This part passes a gearbox's torque to one side plate of a robot arm: 44 N·m rated, 70 N·m peak, in both directions. Distances are from the plate's inner face, outward positive.

- Plate: 6 mm thick, bore 25 mm H7. On a 38 mm circle it has six M4 threads, and two 5.03 mm dowel holes opposite each other.
- Gearbox shaft: 14 mm in diameter, coming from outside and ending at -13. Its 5 mm key, 20 mm long with round ends, lies from 9 to -11, in line with a dowel hole, and stands 2 mm proud.
- A spacer on the shaft ends at 9; the part is drawn against it.
- Inboard, an M5 screw in the shaft's end holds a cap 21 mm in diameter and 3 mm thick. A fixed plate stands at -22.
- Indoors. 200 a year.

The key decides the material. At peak torque its flank carries 70 N·m / 8 mm = 8,750 N on 2 × 15 mm of straight length, or 292 MPa. That leaves 6061-T6, which yields at about 275 MPa, no margin, so the hub is turned from 7075-T6.

A 25 mm spigot centres the plate and runs on to the spacer. Behind it a flange, 50 mm in diameter and 17 mm thick, lies on the plate's inner face. Hub and cap then end 2 mm short of the fixed plate.

Six M4 clamp the joint, their heads sunk 7 mm. Two 5 mm dowels could carry the peak alone: 70 / 0.019 = 3,700 N, or 94 MPa in shear. The keyway is broached right through.

The model, in build123d:

```python
"""Drive hub. z = 0 is the spigot's outer end and z runs inward; the plate's inner face lies at z = 9."""

import math
from collections import namedtuple
from build123d import *

CLEARANCE = {3: 3.4, 4: 4.5, 5: 5.5, 6: 6.6}
COUNTERBORE = {3: 6, 4: 8, 5: 10}
SUNK_HEAD = {3: 6.72, 4: 8.96, 5: 11.2, 6: 13.44}  # ISO 10642
LEAD_IN = 0.3
DRILL_POINT = 118
SLIP = 0.02  # taken off a shaft or pilot that is pushed home by hand
PRESS = 0.02
UP = (0, 0, 1)
DOWN = (0, 0, -1)
Eye = namedtuple("Eye", "x y r")
Turned = namedtuple("Turned", "outside inside")  # steps of (diameter, length) along z
Holes = namedtuple("Holes", "kind d at out depth blind sunk lip pitch drilled", defaults=(False, 0, 0, 0, 0))


def reamed(d, at, out, depth, blind=False):
    return Holes("reamed", d, at, out, depth, blind)


def counterbored(screw, at, out, depth, sunk, blind=False):
    return Holes("counterbored", screw, at, out, depth, blind, sunk)


def polar(radius, angle, about=(0, 0)):
    return (about[0] + radius * math.cos(math.radians(angle)), about[1] + radius * math.sin(math.radians(angle)))


def circle_of(count, diameter, start=0.0, about=(0, 0)):
    return [polar(diameter / 2, start + 360 * k / count, about) for k in range(count)]


def on(z, points):
    return [(x, y, z) for x, y in points]


GEARBOX_SHAFT = 14
KEY = 5
KEYWAY_TO = 9.3
UPPER_Y = 42
HUB_D, HUB_L, HUB_SPIGOT, HUB_OUT, HUB_PCD = 50, 17, 25, 51, 38
HUB_BOLTS, HUB_DOWELS = circle_of(6, HUB_PCD, 30), circle_of(2, HUB_PCD)
DRIVE_HUB = Turned([(HUB_SPIGOT - SLIP, HUB_OUT - UPPER_Y), (HUB_D, HUB_L)], [(GEARBOX_SHAFT, HUB_OUT - UPPER_Y + HUB_L)])
DRIVE_HUB_SCREWS = counterbored(4, on(HUB_OUT - UPPER_Y + HUB_L, HUB_BOLTS), UP, HUB_L, 7)
DRIVE_HUB_PINS = reamed(5 - PRESS, on(HUB_OUT - UPPER_Y, HUB_DOWELS), DOWN, 7, True)


def contour(*nodes, plane=Plane.XY):
    """A sketch, anticlockwise through corners (x, y), rounded corners (x, y, r) and round ends Eye(x, y, r)."""
    radii = [n.r if isinstance(n, Eye) else 0 for n in nodes]
    spots = [Vector(n[0], n[1]) for n in nodes]
    sides, arcs = [], []
    for a in range(len(nodes)):
        b = (a + 1) % len(nodes)
        way = spots[b] - spots[a]
        out = way.normalized().rotate(Axis.Z, -math.degrees(math.acos((radii[a] - radii[b]) / way.length)))
        sides.append([spots[a] + out * radii[a], spots[b] + out * radii[b], out.rotate(Axis.Z, 90)])
    for k, node in enumerate(nodes):
        before, after = sides[k - 1], sides[k]
        if len(node) == 3:
            back = 0 if radii[k] else node[2] * math.tan(math.radians(before[2].get_angle(after[2])) / 2)
            before[1], after[0] = before[1] - before[2] * back, after[0] + after[2] * back
            arcs.append((before[1], after[0], before[2]))
    with BuildSketch(plane, mode=Mode.PRIVATE) as sketch:
        with BuildLine():
            for start, end, _ in sides:
                if (end - start).length > 1e-6:
                    Line(start, end)
            for start, end, way in arcs:
                TangentArc(start, end, tangent=way)
        make_face()
    return sketch.sketch


def oblong(x0, y0, x1, y1, r=0, plane=Plane.XY):
    (x0, x1), (y0, y1) = sorted((x0, x1)), sorted((y0, y1))
    return contour(*[(*p, r) if r else p for p in ((x0, y0), (x1, y0), (x1, y1), (x0, y1))], plane=plane)


def spin(points, mode=Mode.ADD):
    """Revolves a half section of (radius, z) points about z."""
    with BuildSketch(Plane.XZ, mode=Mode.PRIVATE) as half:
        Polygon(*points, align=None)
    return revolve(half.sketch, Axis.Z, mode=mode)


def stepped(steps, way):
    """The (radius, z) line of a stepped outside (way 1) or bore (way -1), with a lead-in at each end and outer shoulder."""
    line, z = [], 0
    for k, (d, length) in enumerate(steps):
        start, end = (LEAD_IN * (length > 0.9 and (not 0 <= j < len(steps) or way > 0 and d > steps[j][0])) for j in (k - 1, k + 1))
        line += [(d / 2 - way * start, z)] * bool(start) + [(d / 2, z + start), (d / 2, z + length - end)] + [(d / 2 - way * end, z + length)] * bool(end)
        z += length
    return line


def turn(section):
    outside = stepped(section.outside, 1)
    inside = stepped(section.inside, -1) or [(0, 0), (0, outside[-1][1])]
    spin(outside + inside[::-1])


def drill_size(holes):
    """The drill that goes first: tap drill, clearance drill or the hole itself."""
    return {"tapped": round(holes.d - holes.pitch, 1), "countersunk": CLEARANCE.get(holes.d), "counterbored": CLEARANCE.get(holes.d),
            "reamed": round(holes.d - (0.2 if holes.d < 13 else 0.5), 1), "bored": holes.lip or holes.d}.get(holes.kind, holes.d)


def drill_depth(holes):
    """How deep a blind hole's drill goes at full diameter."""
    return holes.drilled or holes.depth + {"tapped": 3 * holes.pitch, "reamed": abs(holes.out[2])}.get(holes.kind, 0)


def hole_section(holes):
    r, first, deep = holes.d / 2, drill_size(holes) / 2, -holes.depth
    if holes.kind == "countersunk":
        wall = [(SUNK_HEAD[holes.d] / 2, 0), (first, first - SUNK_HEAD[holes.d] / 2), (first, deep)]
    elif holes.kind == "counterbored":
        wall = [(COUNTERBORE[holes.d] / 2, 0), (COUNTERBORE[holes.d] / 2, -holes.sunk), (first, -holes.sunk), (first, deep)]
    elif holes.kind == "bored":
        wall = [(r + LEAD_IN, 0), (r, -LEAD_IN)] + [(r, -holes.sunk), (first, -holes.sunk)] * bool(holes.sunk) + [(first, deep)]
    elif holes.kind == "reamed" and holes.d > 3.5:
        wall = [(r + LEAD_IN, 0), (r, -LEAD_IN), (r, deep)]
    else:
        wall = [(r, 0), (r, deep)]
    if not holes.blind:
        past = 0.6 * (holes.out[2] == 0)  # a cross hole runs out into a round bore
        return [(0, 0), *wall[:-1], (wall[-1][0], deep - past), (0, deep - past)]
    floor = -drill_depth(holes)
    return [(0, 0), *wall, *[(first, deep), (first, floor)] * (floor < deep), (0, floor - first / math.tan(math.radians(DRILL_POINT / 2)))]


def mouths(holes, lift=0.0):
    """A place at each hole, z pointing out of it."""
    return [Plane(origin=p, z_dir=holes.out).location * Pos(0, 0, lift) for p in holes.at]


def drill(*groups):
    for holes in groups:
        with BuildPart(mode=Mode.PRIVATE) as tool:
            spin(hole_section(holes))
        with Locations(*mouths(holes)):
            add(tool.part, mode=Mode.SUBTRACT)


def cut(sketch, amount, **more):
    extrude(sketch, amount, mode=Mode.SUBTRACT, **more)


def keyway(width, to, z0, z1):
    cut(oblong(0, -width / 2, to, width / 2, plane=Plane.XY.offset(z0)), z1 - z0)


with BuildPart() as hub:
    turn(DRIVE_HUB)
    keyway(KEY, KEYWAY_TO, 0, DRIVE_HUB.inside[0][1])
    drill(DRIVE_HUB_SCREWS, DRIVE_HUB_PINS)

result = hub.part
```
